- Job: the turning barrel at the inner end of a front suspension arm.
- It swings about 16 degrees each way at most, on a fixed 16 mm pin between two thrust faces 128 mm apart.
- Two flanged plain bushes, 16 x 18 x 17 mm with flanges 24 mm across and 1 mm thick, go in from the ends. Total end float is 0.2 mm.
- The arm is 8 mm plate. In the worse position it meets the barrel from 30 mm on one side of the barrel's middle to 54 mm on the other.
- Worst load: a locked wheel pulls 5.6 kN fore and aft at the arm's ball joint, 212 mm from the pin.
- Wet and gritty surroundings; 800 needed a year.

Length comes straight from the gap: 128 less two 1 mm flanges and 0.2 mm of float is 125.8 mm. It is faced on the lathe, because the float depends on it.

The locked wheel makes 5,600 N x 0.212 m = 1,190 N m, which the bushes take as a couple 110 mm apart: 10.8 kN each. On the longer free end the bush sits 25 mm beyond the plate, so the barrel bends with 270 N m. A tube of 25 mm outside and 18 inside has 1,120 mm³ of section modulus, which gives 240 MPa. S235 would yield, so it is S355, which also welds well to the arm.

The bore runs right through and has a small chamfer at each end to lead the bushes in. Welding pulls it out of line, so the two bush seats are reamed together afterwards. A bore already at its finished 18 mm would leave the reamer nothing to cut, so the part is drawn as it goes to welding, bored to 17.5 mm, and only the reamer brings the seats to 18. The chamfers open to 19 mm, so that 0.5 mm of each is left after reaming.

The part in FreeCAD (millimetres):

```python
"""Pivot sleeve. It lies along z, with the origin at one end and not at the barrel's middle."""

import FreeCAD as App
import Part
from FreeCAD import Vector

FORK_W = 130
SHIM = 1
SLEEVE_BORE = 18  # of the bush seats, as reamed after welding
BORE_STOCK = 0.5  # left on the diameter for the reamer
SLEEVE_D = 25
BUSH_FLANGE = 1
END_FLOAT = 0.2
PIN_LENGTH = FORK_W - 2 * SHIM
SLEEVE_LENGTH = PIN_LENGTH - 2 * BUSH_FLANGE - END_FLOAT


def turned(profile):
    """Revolves a profile of (diameter, z) about the z axis."""
    points = [Vector(d / 2, 0, z) for d, z in profile]
    section = Part.Face(Part.makePolygon(points + points[:1]))
    return section.revolve(Vector(0, 0, 0), Vector(0, 0, 1), 360)


BORED, LEAD = SLEEVE_BORE - BORE_STOCK, 0.5 + BORE_STOCK / 2  # bore and depth of its chamfers before welding
PIVOT_SLEEVE = [
    (BORED, LEAD),
    (SLEEVE_BORE + 1, 0),
    (SLEEVE_D, 0),
    (SLEEVE_D, SLEEVE_LENGTH),
    (SLEEVE_BORE + 1, SLEEVE_LENGTH),
    (BORED, SLEEVE_LENGTH - LEAD),
]

result = turned(PIVOT_SLEEVE)
Part.show(result)
```
